- Covers the bare copper rod between a breaker pole and its lower line clamp. On two poles of three, it also fills the space between the rod and a current transformer.
- Rod: 20 mm, smooth, live at 12 kV, up to about 90 °C.
- From the pole's face at 0, the clamp begins at 112.5 mm. The face is round, 143 mm across about an upright axis; 0 is its line nearest the clamp.
- The transformer and its collar slide on over the sleeve, from 0 to 112.5 mm; their bore is 26.2 mm. The transformer weighs about 6 kg.
- No air gap should be left round the rod.
- Outdoors: sun, rain, down to −40 °C.
- 1,800 a year.

Silicone stays elastic from −40 °C to well above the rod's 90 °C and stands sun and rain. The shape is constant along its length, so the sleeve is cut from extruded tube and needs no mould.

The bore is 19.5 mm, 2.5% under the rod's size, so the sleeve grips the copper and leaves no film of air. It is 26 mm outside when free. Stretched over the rod, it swells to about √(20² + 26² − 19.5²) = 26.4 mm. The transformer's 26.2 mm bore therefore squeezes it by 0.2 mm across, at the drawn sizes. That alone doesn't surely close the outer gap: extruded tube of this size varies by several tenths of a millimetre, and at −40 °C the silicone's own shrinkage uses up the squeeze. A tube that is too thick would jam in the bore. The bore varies as much: too wide, it would lose its grip on the rod; too narrow, it would swell the outside further. So the tube is ordered with a bore of 19.5 mm +0/−0.5 and an outside of 25.9 to 26.4 mm, measured on a 20 mm mandrel, and coated with an insulating grease made for silicone rubber before the transformer is pushed on. The thinnest tube leaves (26.2 − 25.9) / 2 = 0.15 mm all round, which the grease fills.

The length of 112.5 mm reaches from the pole's nearest line to the clamp. But the pole is round and the sleeve's end is cut square, so by itself the sleeve would leave 71.5 − √(71.5² − 10²) = 0.7 mm of copper bare at each side of the rod, in a wedge of air that widens to 1.2 mm at the sleeve's outside. So a 3 mm bead of neutral-cure silicone sealant is laid round the rod at the pole before the sleeve is pushed home. The bead holds about 0.5 cm³ and the wedge only about 0.1 cm³, so it fills all round; what the sleeve presses out is wiped off before the grease goes on.

CAD program (CadQuery, mm):

```python
"""Terminal sleeve."""

import cadquery as cq

STRETCH = 0.025
COLLAR_D = 143
TERMINAL_D = 20
TERMINAL_OUT = 216
SLEEVE_OD = 26
CLAMP_L = 32
CLAMP_Y, SLEEVE_BORE = TERMINAL_OUT - CLAMP_L, TERMINAL_D * (1 - STRETCH)

bore = SLEEVE_BORE  # +0/-0.5
outside = SLEEVE_OD  # 25.9 to 26.4 on a 20 mm mandrel; greased before the transformer goes on
length = CLAMP_Y - COLLAR_D / 2  # cut square; a bead of silicone sealant fills the wedge at the round pole

tube = cq.Workplane("XY").circle(outside / 2).circle(bore / 2).extrude(length)

result = tube
```
